We need a tyre for the two wheels of a caddy that carries a pool cleaner over paving and lawn. The wheel is a polypropylene moulding. Its rim is 32 mm wide and almost cylindrical: 160.3 mm across at the inner edge, 159.4 mm at the outer. The axle lies 104 mm above the ground when the caddy stands level, and the tyre has to meet the ground there. Keep within 22 mm of the rim's middle on either side, because the tray passes close by. The loaded caddy weighs about 11 kg, so tipped back each wheel carries some 55 N, more over a kerb. It rolls at walking pace, is often wet, and stands in the sun. It must not creep round the rim or come off. Eighty thousand a year.

The axle's height fixes the outside at 208 mm, which leaves 24 mm of depth over the rim. Solid rubber that thick would be heavy for 55 N, so I use foam and let the depth soften kerbs.

It is foamed directly round the finished wheel, which stands in the mould. The foam takes the rim's exact shape and should bond to it if the polypropylene is flame-treated first, so there is no stretching on and no glue step at 80,000 a year. Creep round the smooth rim is to be tested.

The sides bulge 1.4 mm beyond the rim at their fullest, which protects its edges, and the total width stays under 35 mm. The tread's corners are rounded to 11 mm, so the caddy turns on the spot without digging into lawn. Sixty grooves, 2 mm wide and about 1 mm deep on the tread, run out over each shoulder. They stand 11 mm apart round the tyre and give wet grass somewhere to bite.

The part in CadQuery (millimetres):

```python
"""Caddy tyre."""

import cadquery as cq

CADDY_R = 104
CADDY_RIM = 80
CADDY_WIDE = 32
CADDY_TREAD = 60

half = CADDY_WIDE / 2
tyre = (
    cq.Workplane("XZ")
    .polyline([
        (CADDY_RIM + 0.17, -half),
        (CADDY_RIM + 8, -half - 1.5),
        (CADDY_R, -half - 0.5),
        (CADDY_R, half + 0.5),
        (CADDY_RIM + 8, half + 1.5),
        (CADDY_RIM - 0.3, half),
    ])
    .close()
    .revolve(360, (0, 0, 0), (0, 1, 0))
    .edges("%CIRCLE").edges(cq.selectors.RadiusNthSelector(-2)).fillet(8)
    .edges("%CIRCLE").edges(cq.selectors.RadiusNthSelector(-1)).fillet(11)
)

# grooves over both shoulders
groove = (
    cq.Workplane("XZ")
    .polyline([
        (CADDY_R + 1, 3),
        (CADDY_R - 1, 4),
        (CADDY_R - 1.4, half - 1.2),
        (CADDY_R - 13, half + 0.2),
        (CADDY_R - 14, half + 4),
        (CADDY_R + 1, half + 4),
    ])
    .close()
    .extrude(1, both=True)
    .edges("|Y")
    .edges(cq.selectors.NearestToPointSelector((CADDY_R - 1.4, 0, half - 1.2)))
    .fillet(9)
    .mirror("XY", union=True)
)
grooves = (
    cq.Workplane("XY")
    .polarArray(0, 3, 360, CADDY_TREAD)
    .eachpoint(lambda loc: groove.val().moved(loc))
)

result = tyre.cut(grooves)
```
